Twelve times a year a flying camera dolly needs the upright that joins its camera head, below, to its battery drum, above. Heights are from its foot, which stands 3 mm deep in a 30 mm seat: a flange sleeve of 30 mm bore grips it from 3 to 33 mm with M4 cross screws at 17 and 26 mm, four to a row; a clamp hub of 30 mm bore holds it near 66 mm and must slide for balance; a second sleeve sits from 367 to 397 mm, with screws at 374 and 383 mm turned by 9 degrees; and the top must pass a deck at 408 to 411 mm. It carries a 9.3 kg head, a 6.5 kg drum centred 0.4 m above the hub and 3.1 Nm of pan torque, and the head's cables with their plugs need a 20 mm way through it.

The clamp and both sleeves fix the outside at 30 mm, and the cables ask for a hollow part, so this is drawn 6061 tube, sawn to 417 mm. That leaves 6 mm standing above the deck. The outside is ground 0.04 mm under size, so the hub slides for balancing and still clamps.

Wall thickness is the real choice. At 4 mm the bore is 22 mm, and an M4 cross screw finds more than five turns of thread in the wall itself; 2 mm would give fewer than three. Pan torque is no trouble: 3.1 Nm at 15 mm radius over eight screws is 26 N each.

Stiffness matters more than strength. With I = 28,000 mm⁴, the drum on its 0.4 m arm meets about 90 N/mm and sways at about 19 Hz, well away from the dolly's slow swing.

The model, in build123d:

```python
"""Column."""

from build123d import *

SLIP = 0.04  # off a spigot or pin that slides in or is bonded
DRUM_UP = 697
DRUM_TURN = 9
COLUMN_D, COLUMN_WALL, COLUMN_FROM, COLUMN_TO = 30, 4, 310, 727
FLANGE_T = 5
CROSS_ROWS = (14, 23)
CROSS_WAYS = (0, 90, 180, 270)
TRAY_T = 5
SHAFT_TOP = 313
UP, DOWN = (Align.CENTER, Align.CENTER, Align.MIN), (Align.CENTER, Align.CENTER, Align.MAX)


def radial(way, r, z):
    """A place on a round wall, its Z pointing outward."""
    return Rot(0, 0, way) * Pos(r, 0, z) * Rot(0, 90, 0)


def drill(face, spots, d, depth):
    """Holes from a face downward, or upward for a negative depth."""
    with Locations(*[face * Pos(*spot) for spot in spots]):
        Cylinder(d / 2, abs(depth), align=DOWN if depth > 0 else UP, mode=Mode.SUBTRACT)


def half_section(profile):
    with BuildSketch(Plane.XZ) as sketch:
        Polygon(*profile, align=None)
    return sketch.sketch


def ring(bore, outside, height, z=0):
    revolve(half_section([(bore / 2, z), (outside / 2, z), (outside / 2, z + height), (bore / 2, z + height)]), Axis.Z)


MIDDLE = [(0, 0)]
COLUMN_HOLES = [(way + turn, up - COLUMN_FROM) for row in CROSS_ROWS for turn, up in ((0, SHAFT_TOP + row), (DRUM_TURN, DRUM_UP + TRAY_T + FLANGE_T - row)) for way in CROSS_WAYS]

with BuildPart() as part:
    ring(COLUMN_D - 2 * COLUMN_WALL, COLUMN_D - SLIP, COLUMN_TO - COLUMN_FROM)
    for way, z in COLUMN_HOLES:
        drill(radial(way, COLUMN_D / 2 + 1, z), MIDDLE, 4, 2 * COLUMN_WALL)

result = part.part
```
